A spring rod hangs on this pin, which stands fixed in a 4.0 mm hole through a zinc arm 4.6 mm thick. Measured from the arm's back face, the rod's eye, 1.5 mm thick with a 4.2 mm hole, lies from 4.8 to 6.3 mm and turns on the pin by about 130 degrees a stroke under up to 232 N; it must not slip off. Further out, from 9.5 to 12.5 mm, the side of the pin pushes a plastic slide at the end of each stroke, and the slide can be made to suit the pin's thickness. The drive does 20,000 operations, and 60,000 pins are needed a year.

The rod needs a journal, a retainer and, further out, something to push the slide, and a plain headed pin gives all three. It is cold headed from soft steel and zinc plated, with no undercut and no separate clip.

The shank is 4.04 mm thick, so it presses into the 4.0 mm hole with 0.04 mm of interference and still leaves the rod's eye free. It is 6.5 mm long: the arm, the rod and 0.2 mm of play on each side of the rod.

The head is 5.5 mm across, which the 4.2 mm eye cannot pass. It is 6 mm long and ends level with the slide's far face, so it bears on nearly the slide's full thickness.

The load sits about 1 mm in front of the arm: 232 N x 1 mm over a section modulus of 6.5 mm³ gives some 36 MPa in bending, which is little for this steel.

CAD program (OpenSCAD, mm):

```openscad
// Crank pin.

$fn = 96;

PLAY = 0.2;
STEEL = 1.52;
ARM_BACK = 17;
ARM_FRONT = 21.6;
PIN_R = 2;
PIN_HEAD_R = 2.75;
SLIDE_X = 26.5;
SLIDE = 3;

PIN_SHANK = ARM_FRONT - ARM_BACK + STEEL + 2 * PLAY;
PIN_LENGTH = SLIDE_X + SLIDE - ARM_BACK;
PIN_FIT_R = PIN_R + 0.02;
CRANK_PIN = [
    [0, 0], [PIN_FIT_R - 0.3, 0], [PIN_FIT_R, 0.3], [PIN_FIT_R, PIN_SHANK], [PIN_HEAD_R, PIN_SHANK],
    [PIN_HEAD_R, PIN_LENGTH - 0.3], [PIN_HEAD_R - 0.3, PIN_LENGTH], [0, PIN_LENGTH]
];

// its head keeps the rod on, and moves the interlock slide
module pin() {
    rotate_extrude()
        polygon(CRANK_PIN);
}

pin();
```
